A pan-tilt head has a side plate on each flank, between which the cameras' tilt shaft turns. This is the right one. Datum: the pan axis, at the underside of the head's base; forward and up are positive. Its inner face is 22 mm from the middle.

- Base: 8 mm thick, with M3 threads in its edge at −80, −40 and 34, 4.5 up.
- Tilt axis: at −22, 73 up. A 6804 bearing, 32 × 7 mm, goes in from the inside and must not push through.
- Two 3 mm stop pins, 20 mm from the tilt axis, at 102° above and below straight ahead. The drive can press 3 N m against them.
- Circuit board on the inside: M3 posts at −89 and −47, 58 and 94 up.
- Outer cover: M3 screws at (−94, 105) and (37, 25).
- Room: 10 mm outward from the inner face, screw heads included; −104 to 60 lengthwise, 1 to 113 up. The cover slopes across three corners: lower front from (52, 1) to (60, 12), upper front from (60, 71) to (26, 113), upper rear from (−104, 105) to (−98, 113). From 8 to 10 mm outward it closes in by another 2 mm all round.

80 a year, indoors.

Everything here hangs on the position of one bearing, so the plate is milled from 6061, with the seat and all holes square to the same face.

The thickness follows from the bearing: 7 mm of seat and a 1 mm lip make 8 mm. The lip, open to 28 mm, stops the bearing from going through. Low button heads on the outside still fit under the cover, 10 mm from the inner face.

The stop pins see 3 N m / 20 mm = 150 N. Their holes go right through the plate, which gives each pin 8 mm of grip, and 2.5 mm of metal remains between them and the bearing seat.

Two windows lighten the plate, one above the base and one behind the circuit board, and leave metal round the bearing and every thread. The upper front corner is cut back. The threads for board and cover go through, so they are quick to tap and easy to clean. Tumbling breaks the edges; inside the cover it needs no coating.

CAD program (build123d, mm):

```python
"""Right cheek. x forward from the pan axis, y up, z outward from the inner face. The underside of the head's base, the brief's datum, lies at y = 25."""

import math
from build123d import *

DOWN = (0, 0, -1)
RIGHT = (1, 0, 0)
AFT = (0, -1, 0)
SIDES = (1, -1)
CUT = Mode.SUBTRACT
PITCH = {3: 0.5, 4: 0.7, 5: 0.8, 6: 1}
CLEARANCE = {3: 3.4, 4: 4.5, 5: 5.5, 6: 6.6}
COUNTERBORE = {3: 6.5, 4: 8, 5: 10, 6: 11}
CORNER = 6.5  # inside corners that a 12 mm end mill leaves
BEARINGS = {"6005": (25, 47, 12, 32), "32005": (25, 47, 15, 33), "6804": (20, 32, 7, 23.8), "6802": (15, 24, 5, 17.9), "CRBH3510": (35, 60, 10, 44),
            "6001": (12, 28, 8, 17.1), "6801": (12, 21, 5, 14.9), "CRBH258": (25, 41, 8, 31)}  # bore, outside, width, inner ring
SEATS = {size: round(outside - 0.01, 2) for size, (_, outside, *_) in BEARINGS.items()}  # M7 and retaining compound, where no cover clamps the outer ring


def ring_of(radius, count, z, start=0):
    return [(radius * math.cos(a), radius * math.sin(a), z) for a in (math.radians(start + 360 * k / count) for k in range(count))]


def corners(x, y, z, centre=(0, 0)):
    return [(centre[0] + i * x, centre[1] + j * y, z) for i in SIDES for j in SIDES]


HEAD_BOARD_HOLES = corners(21, 18, 0)
TILT_AT, TILT_RANGE = (-22, 0, 98), 90
CHEEK_IN = 22
CHEEK_T = 8
BASE_UNDER = 25
SPUR_M = 0.8
SPUR_PINION = 20
SPUR_WHEEL = 50
SPUR_CENTRES = SPUR_M * (SPUR_PINION + SPUR_WHEEL) / 2
HEAD_MOTOR_HOLES = [(x, y) for x in (-6, 24) for y in (-12, 12)]
TILT_MOTOR_ANGLE = -30
CHEEK_SCREWS, HEAD_COVER_SCREWS, HEAD_BOARD_AT = [(x, 29.5) for x in (-80, -40, 34)], [(-94, 130), (37, 50)], (-68, 101)
TILT_PIN_D = 3
TILT_STOPS = [ring_of(20, 1, 0, side * (TILT_RANGE + 12))[0] for side in SIDES]
READER_R = 27
READER_H = 14
READER_SCREWS = [(READER_R, side * 6, READER_H) for side in SIDES]


def facing(at, way):
    return Location(Plane(at, z_dir=way))


def moved(spots, way, by):
    return [tuple(Vector(spot) + Vector(way) * by) for spot in spots]


def level(spots, z):
    return [(spot[0], spot[1], z) for spot in spots]


def seen_from(frame, spots):
    """Spots of a frame, in the axes that the frame stands in."""
    return [tuple((frame * Pos(*spot)).position) for spot in spots]


def outline(points, plane=Plane.XY, radius=0):
    """A polygon; a third number rounds that corner."""
    with BuildSketch(plane) as sketch:
        Polygon(*[point[:2] for point in points], align=None)
        for point in points:
            if r := point[2] if len(point) > 2 else radius:
                fillet(sketch.vertices().sort_by_distance(point[:2])[0], r)
    return sketch.sketch


def prism(points, start, end, plane=Plane.XY, radius=0, mode=Mode.ADD):
    return extrude(outline(points, plane.offset(start), radius), end - start, dir=plane.z_dir, mode=mode)


def oblong(x0, x1, y0, y1):
    return [(x0, y0), (x1, y0), (x1, y1), (x0, y1)]


def rods(spots, way, d, length, mode=Mode.ADD):
    """Cylinders that run from each spot against way."""
    with Locations(*[facing(spot, way) for spot in spots]):
        Cylinder(d / 2, length, align=(Align.CENTER, Align.CENTER, Align.MAX), mode=mode)


def holes(spots, way, d, depth):
    rods(spots, way, d, depth, CUT)


def lead_in(spots, way, d, size=0.5):
    with Locations(*[facing(spot, way) for spot in spots]):
        Cone(d / 2, d / 2 + size, size, align=(Align.CENTER, Align.CENTER, Align.MAX), mode=CUT)


def tapped(spots, way, m, depth, through=False):
    holes(spots, way, m, depth)
    if not through:
        holes(spots, way, round(m - PITCH[m], 1), depth + 3 * PITCH[m])


def cleared(spots, way, m, depth, sunk=0):
    """Clearance holes under screw heads that bear at the spots, sunk so far below the face."""
    holes(spots, way, CLEARANCE[m], depth)
    if sunk:
        holes(moved(spots, way, sunk), way, COUNTERBORE[m], sunk)


TILT_GEAR_FRAME = Location(Plane((TILT_AT[0], CHEEK_IN, TILT_AT[2]), RIGHT, AFT))
TILT_MOTOR_FRAME = TILT_GEAR_FRAME * Rot(0, 0, TILT_MOTOR_ANGLE) * Pos(SPUR_CENTRES, 0, 0)
TILT_READER_FRAME = TILT_GEAR_FRAME * Rot(0, 0, 90)
side = -1

motor = [(x, z, 0) for x, _, z in seen_from(TILT_MOTOR_FRAME, level(HEAD_MOTOR_HOLES, 0))]
mouth, way = [(TILT_AT[0], TILT_AT[2], CHEEK_T * (side > 0))], (0, 0, side)
with BuildPart() as cheek:
    prism([(-90, BASE_UNDER + 1), (44, BASE_UNDER + 1), (44, 84), (10, 133), (-99.5, 135.5), (-96, 70)], 0, CHEEK_T, radius=5)
    prism([(-78, 37), (26, 37), (-14, 68), (-82, 68)], 0, CHEEK_T, radius=CORNER, mode=CUT)
    prism(oblong(-86, -46, 77, 116) if side > 0 else oblong(-83, -53, 77, 116), 0, CHEEK_T, radius=CORNER, mode=CUT)
    holes(mouth, way, SEATS["6804"], BEARINGS["6804"][2])
    lead_in(mouth, way, SEATS["6804"], 0.3)
    holes(mouth, way, 28, CHEEK_T)
    cleared(level(CHEEK_SCREWS, 0) + motor * (side > 0), DOWN, 3, CHEEK_T)
    tapped(level(HEAD_COVER_SCREWS, 0) + seen_from(Pos(*HEAD_BOARD_AT), HEAD_BOARD_HOLES) * (side < 0), DOWN, 3, CHEEK_T, through=True)
    if side > 0:
        tapped([(x, z, 0) for x, _, z in seen_from(TILT_READER_FRAME, READER_SCREWS)], DOWN, 3, CHEEK_T, through=True)
    else:
        holes(seen_from(Pos(TILT_AT[0], TILT_AT[2]), TILT_STOPS), DOWN, TILT_PIN_D - 0.02, CHEEK_T)

result = cheek.part
```
